An M10 power stud passes through an earthed steel wall. A ceramic bush insulates it from the front; the part needed here does so from the back.

- Wall: 1.5 mm thick, with an 18.6 mm hole.
- The bush's spigot, 18 mm outside with an 11 mm bore, comes through the hole and stands 12.5 mm out of the wall's rear face. All its sizes may vary by 2%.
- Behind this part follow a mica washer, 28 x 12.5 x 1 mm, a 30 mm steel washer and a spring pressing with 15 kN. That force must go into the wall, not the spigot.
- Live to earth: at least 14 mm along any surface, for 1,000 V.
- Length at most 20 mm, or the stud won't reach.
- Radiant heat from grids nearby.

Plan for 2,000 a year.

A plain ring butted against the wall would leave a short path from stud to steel, so this part swallows the spigot instead. A leak must then run over the spigot's end and back along its side: 3.5 + 12.5 = 16 mm, still over 15 with its tip chamfered.

The cap is steatite, 32 mm across and 18 mm long, with an 11 mm bore for the stud. Its recess is 19.5 mm wide. Fired 2% small it measures 19.1, and a spigot 2% large measures 18.4, so they always go together.

The recess is 13.5 mm deep, 1 mm more than the spigot needs. The cap therefore bears on the wall with its rim alone. Inside the 1 mm edge chamfer the rim has π/4 x (30² - 19.5²) = 408 mm², which takes 15 kN at 37 MPa in compression. The 4.5 mm floor over the recess also bends under part of that load, so it must be proved by test.

Recess and bore open along one axis, so it can be dry-pressed and fired.

The model, in OpenSCAD:

```openscad
// Terminal cap.

$fn = 96;

MEDIUM = 1.5;
CERAMIC_CHAMFER = 1;
BUSH_DIA = 32;
BUSH_L = 18;
BUSH_BORE = 11;
SPIGOT_L = 14;
CAP_RECESS = 19.5;  // takes the spigot with both 2 % off, as fired
eps = 0.01;

module ring(outside, bore, length, edge) {
    rotate_extrude()
        polygon([
            [bore / 2, 0],
            [outside / 2 - edge, 0],
            [outside / 2, edge],
            [outside / 2, length - edge],
            [outside / 2 - edge, length],
            [bore / 2, length]
        ]);
}

difference() {
    ring(BUSH_DIA, BUSH_BORE, BUSH_L, CERAMIC_CHAMFER);
    translate([0, 0, -eps])
        cylinder(d = CAP_RECESS, h = SPIGOT_L - MEDIUM + 1 + eps);
}
```
